- Lies across a bench and carries one row of a machine's feet through a thin sheet top.
- Below: the flat bench. Above: the underside of a 1 mm stainless 304 top, 30 mm over the bench, to which the bearer is welded.
- Feet are 50 mm across and stand on the bearer's centreline. From its middle they are at 0 and ±350 mm in the front row, ±275 mm in the rear row. The same piece should serve both.
- Worst load: 700 N on one foot, if the machine rocks.
- The top's side flanges leave 918 mm between them.
- Wet cloths reach the bench. 400 a year.

The bearer rests on the bench along its whole length, so it is squeezed rather than bent as a beam. A 50 x 30 mm box tube fills the height exactly and is as wide as a foot.

With a 1.2 mm wall, 50 mm of both side walls gives 120 mm² under a foot: 700/120 = 6 N/mm². The top wall works harder, because a round foot meets the side walls only at its rim. Spread over the foot, 700 N is 0.36 N/mm². Across the foot's middle the top wall spans 48.8 mm between stiff corners, so each millimetre of its length must take 0.36 x 48.8²/16 = 54 N mm. At a yield strength of 205 N/mm² it folds at 205 x 1.2²/4 = 74 N mm. It holds 1.4 times over, without counting the help of the sheet top and of the wall beyond the foot. A solid bar would only add weight.

The material is stainless 304, like the top it touches, so damp between them starts no galvanic corrosion.

Sawn to 900 mm, it leaves 9 mm to each side flange and runs 75 mm past the edge of the outermost foot. It has no holes, so one cut length suits either row and either way round.

The model, in OpenSCAD:

```openscad
// Bearer.

$fn = 96;

SHEET = 1.2;
TOP_W = 920;
TOP_H = 31;
TOP_T = 1;
BEARER_W = 50;

BEARER_H = TOP_H - TOP_T;
BEARER_L = TOP_W - 20;
BEARER_R = 3;

eps = 0.01;

module oblong(w, h, radius) {
    offset(r = radius)
        square([w - 2 * radius, h - 2 * radius], center = true);
}

module tube() {
    rotate([90, 0, 0])
        difference() {
            linear_extrude(height = BEARER_L, center = true)
                oblong(BEARER_W, BEARER_H, BEARER_R);
            linear_extrude(height = BEARER_L + 2 * eps, center = true)
                oblong(BEARER_W - 2 * SHEET, BEARER_H - 2 * SHEET, BEARER_R - SHEET);
        }
}

tube();
```
